In a quadcopter's electronics stack, a speed controller lies under a flight controller. If a hard landing pushes them together, solder joints can touch and short the battery. A separator is needed between them.

- It sits on four M3 posts on a 30.5 mm square, between soft dampers below and nuts or the next board above.
- The boards are about 36 mm square.
- Height in the stack is scarce: at most 1 mm for this piece.
- Supply: up to 25.2 V.
- The nearest other post stands 24 mm from the stack's centre, measured fore and aft.
- It should let the owner see the board below.
- 300 a year, with no tool of its own.

I cut it from clear polycarbonate sheet, 0.5 mm thick. That insulates far beyond 25 V, takes half the height allowed and bends in a crash without cracking. Laser cutting needs no tool, which suits 300 a year. The edges may brown slightly, and that does no harm here.

The plate is 36 mm square, so it covers the boards. A bare square would leave little material at the corners, where the posts pass. Round ears 7 mm in diameter, centred on the posts, leave 1.8 mm all round each hole and reach 18.75 mm from the centre, well clear of the nearest other post. The holes are 3.4 mm, so the sheet drops over all four M3 threads without catching.

The model, in build123d:

```python
"""Insulating plate."""

from build123d import *

STACK = 30.5  # flight controller standard, 30.5 x 30.5 for M3
SHIELD_W, SHIELD_T, SHIELD_EAR_D = 36, 0.5, 7
SHIELD_HOLE = 3.4


def square(side, y=0):
    return [(sx * side / 2, y + sy * side / 2) for sx in (1, -1) for sy in (1, -1)]


with BuildPart() as plate:
    with BuildSketch():
        Rectangle(SHIELD_W, SHIELD_W)
        with Locations(*square(STACK)):
            Circle(SHIELD_EAR_D / 2)
    extrude(amount=SHIELD_T)
    with Locations(*square(STACK)):
        Hole(SHIELD_HOLE / 2)

result = plate.part
```
